The wheel that rolls our robot's forearm is split in two, because the shop can't grind tooth flanks and the mesh has 0.14 mm of play. The front half is finished. You design the rear half, which is turned against the pinion's other flank and then clamped.

Zero is the front half's rear face. A ground pilot of 99.98 mm stands 4 mm out of it, and eight M6 threads lie on a 118 mm circle. The pinion has 17 teeth of module 1.25, on centres of 95.625 mm, and reaches 13 mm behind zero. Another wheel turns 26 mm behind zero, and the case is 178 mm across.

After assembly, the only access is through two small ports in the rear cover, 59 mm from the axis and 67.5° apart: one for a rod to turn your gear, one for a key. The drive peaks at 200 N m either way. It runs in oil; 1,500 a year.

The centres ask for 136 teeth. In one direction this half carries the whole load: 200 / 0.085 = 2.4 kN. I use 42CrMo4, hobbed in the tempered state, with only the teeth hardened by induction. That moves a thin ring less than case-hardening would. The 100 mm seat is ground last.

The teeth are 12 mm wide, within the pinion's 13. Behind a 4 mm web the gear is hollowed to 155 mm, so the screw heads sit inside it, and about 6 mm of rim stays under the teeth.

The eight screw holes are 7 mm for M6, which gives 0.5 mm each way. Taking up 0.14 mm at the teeth needs only 0.14 × 59 / 85 = 0.10 mm there. To hold 200 N m by friction between oily faces, each screw must clamp with 200 / (8 × 0.059 × 0.1) = 4.2 kN. Eight 22 mm holes lighten the web, and pass in front of the port, so the rod can turn the gear by one of them.

CAD program (CadQuery, mm):

```python
"""J4 take-up gear. The brief's zero, the front half's rear face, lies at z = 160; the rear is toward smaller z."""

from math import acos, cos, degrees, pi, radians, sin, tan
import cadquery as cq

LEAD_IN = 0.5
MODULE, WHEEL = 1.25, 136
BACKLASH, INDUCTION_WARP = 0.04, 0.0003


def spaced(count, first=0):
    return [first + 360 / count * k for k in range(count)]


def polar(radius, angle):
    return cq.Vector(radius * cos(radians(angle)), radius * sin(radians(angle)), 0)


def flank(module, teeth, radius, backlash):
    """Half the angle that an involute tooth of 20 degrees covers at a radius."""
    base = module * teeth / 2 * cos(radians(20))
    roll = acos(min(base / radius, 1))
    return degrees((pi / 2 - backlash / module) / teeth + tan(radians(20)) - radians(20) - tan(roll) + roll)


def gear(module, teeth, backlash=BACKLASH):
    """The outline of a spur gear with a tooth on its x axis."""
    pitch = module * teeth / 2
    root, tip = pitch - 1.25 * module, pitch + module
    radii, edges = (root, (2 * root + tip) / 3, tip), []
    half = flank(module, teeth, root, backlash)
    for angle in spaced(teeth):
        rising, falling = ([polar(r, angle + way * flank(module, teeth, r, backlash)) for r in radii] for way in (-1, 1))
        edges += [
            cq.Edge.makeThreePointArc(*rising),
            cq.Edge.makeLine(rising[2], falling[2]),
            cq.Edge.makeThreePointArc(*falling[::-1]),
            cq.Edge.makeLine(falling[0], polar(root, angle + 360 / teeth - half)),
        ]
    return cq.Wire.assembleEdges(edges)


def tip_d(module, teeth):
    return module * (teeth + 2)


def thinning(module, teeth, warp):
    return round(BACKLASH + warp * module * teeth, 2)


TAKE_UP_PILOT, TAKE_UP_CIRCLE, RING_GEAR_REAR = 100, 118, 156

start, end = 148, 160
tip = tip_d(MODULE, WHEEL) / 2
pilot, recess = TAKE_UP_PILOT / 2, 155 / 2

# The blank stands proud of the tooth tips, with its outer chamfers carried on to suit
blank = (
    cq.Workplane("XZ")
    .polyline([
        (recess + LEAD_IN, start),
        (tip - LEAD_IN, start),
        (tip + LEAD_IN, start + 2 * LEAD_IN),
        (tip + LEAD_IN, end - 2 * LEAD_IN),
        (tip - LEAD_IN, end),
        (pilot + LEAD_IN, end),
        (pilot, end - LEAD_IN),
        (pilot, RING_GEAR_REAR + LEAD_IN),
        (pilot + LEAD_IN, RING_GEAR_REAR),
        (recess, RING_GEAR_REAR),
        (recess, start + LEAD_IN),
    ])
    .close()
    .revolve(360, (0, 0), (0, 1))
)

outline = gear(MODULE, WHEEL, thinning(MODULE, WHEEL, INDUCTION_WARP))
toothed = cq.Workplane(obj=cq.Solid.extrudeLinear(outline, [], cq.Vector(0, 0, end + 1)))

wheel = (
    blank.intersect(toothed)
    .copyWorkplane(cq.Workplane("XY", origin=(0, 0, end)))
    # screw holes
    .polarArray(TAKE_UP_CIRCLE / 2, 0, 360, 8)
    .hole(7)
    # lightening holes
    .polarArray(132 / 2, 22.5, 360, 8)
    .hole(22)
)

result = wheel
```
